One holder at each end of a battery pack keeps fourteen lithium cells upright and apart.

- Cells: up to 21.25 mm across and 70.8 long, 69 g each, in two rows of seven.
- Datum: pack centre, in the plane of the cells' ends.
- Welded links, 0.2 mm thick and 33 mm wide across the two rows, lie on the cell ends and must stay reachable. Each has a 7 mm hole at its centre. At the board's end two of these holes lie over the board's screw places; at the other end those places fall between links.
- A circuit board, 140 x 44 mm, lies over one end, with 2.9 mm screws on the pack's long centre line at x -56.25 and 33.75.
- The battery case has side stops at x ±79.9, 48 mm of depth, and seats 78.2 mm apart for the whole pack's height.
- Knocks as the robot meets walls; cells warm up in use. Flame-retardant.
- 80,000 a year, the same piece for both ends.

The side stops leave 159.8 mm for seven cells, so I set them at 22.5 mm pitch, and the holder comes out 159 mm long. That leaves about 1.15 mm of plastic between cells at the root, enough to keep them apart. The sockets are 9 mm deep. They start at 21.35 mm and open slightly toward the mouth, which guides the cells in and lets the core draw.

Two rails run along the outer edges, 3.5 mm high. They overlap the cells' rims by about 2.7 mm as end stops, and leave 38 mm free between them for the links and the welding head. They also carry the board clear of the links and stand on the case's seats. With both holders the pack is 77.8 mm high, 0.4 under the room.

The screw bosses stand in the gaps between four cells. PC-ABS in V0 grade meets the flame requirement, and two mould halves parting at the cell ends form it all.

The model, in FreeCAD:

```python
"""Cell holder. The cells' ends lie on z = 0, on two rails"""

import math
import FreeCAD as App
import Part
from FreeCAD import Vector

DRAFT = 0.6
SMALL_BOSS_D = 6
SMALL_PILOT_D = 2.3
CELL = (21.25, 70.8)
CELL_STEP = 22.5
CELLS = [(CELL_STEP * (k - 3), s * CELL_STEP / 2) for k in range(7) for s in (1, -1)]
HOLDER_H = 9
HOLDER_RAIL = 3.5
HOLDER_BOSSES = (-2.5 * CELL_STEP, 1.5 * CELL_STEP)


def slope(length, angle=DRAFT):
    """How far a drafted face leans over a length."""
    return abs(length) * math.tan(math.radians(angle))


def pin(centre, d, start, end, draft, seam=0):
    """A round pin along z that narrows toward the end; seam is the angle of its seam line."""
    base, length = Vector(*centre, start), abs(end - start)
    cone = Part.makeCone(d / 2, d / 2 - slope(length, draft), length, base, Vector(0, 0, end - start))
    return cone.rotated(base, Vector(0, 0, 1), seam) if seam else cone


def rail(x0, x1, y0, y1, depth):
    """A bar from z = 0 down that narrows toward its underside."""
    lean = slope(depth)
    # a wedge tapers along y, so it is drawn on its side and turned down
    wedge = Part.makeWedge(x0, 0, y0, y0 + lean, x0 + lean, x1, depth, y1, y1 - lean, x1 - lean)
    return wedge.rotated(Vector(0, 0, 0), Vector(1, 0, 0), -90)


reach = 3 * CELL_STEP + 12

# the seams lie where the pins run into each other, so that no outer face is split
rings = [pin(at, 24, 0, HOLDER_H, 1, -90 if at[1] > 0 else 90) for at in CELLS]
bosses = [pin((x, 0), 8.6, 0, HOLDER_H - 1, 1, 45) for x in HOLDER_BOSSES]
holder = rings[0].multiFuse(rings[1:] + bosses).removeSplitter()
holder = holder.cut([pin(at, CELL[0] + 0.1, 0, HOLDER_H, -0.8) for at in CELLS])

rails = [rail(-reach, reach, y0, y1, HOLDER_RAIL) for y0, y1 in ((19.2, 23.2), (-23.2, -19.2))]
feet = [pin((x, 0), SMALL_BOSS_D + 0.4, 0, -HOLDER_RAIL, DRAFT) for x in HOLDER_BOSSES]
holder = holder.multiFuse(rails + feet).removeSplitter()
holder = holder.cut([pin((x, 0), SMALL_PILOT_D, 0, end, -DRAFT) for x in HOLDER_BOSSES for end in (-HOLDER_RAIL, HOLDER_H)])

result = holder.removeSplitter()
Part.show(result)
```
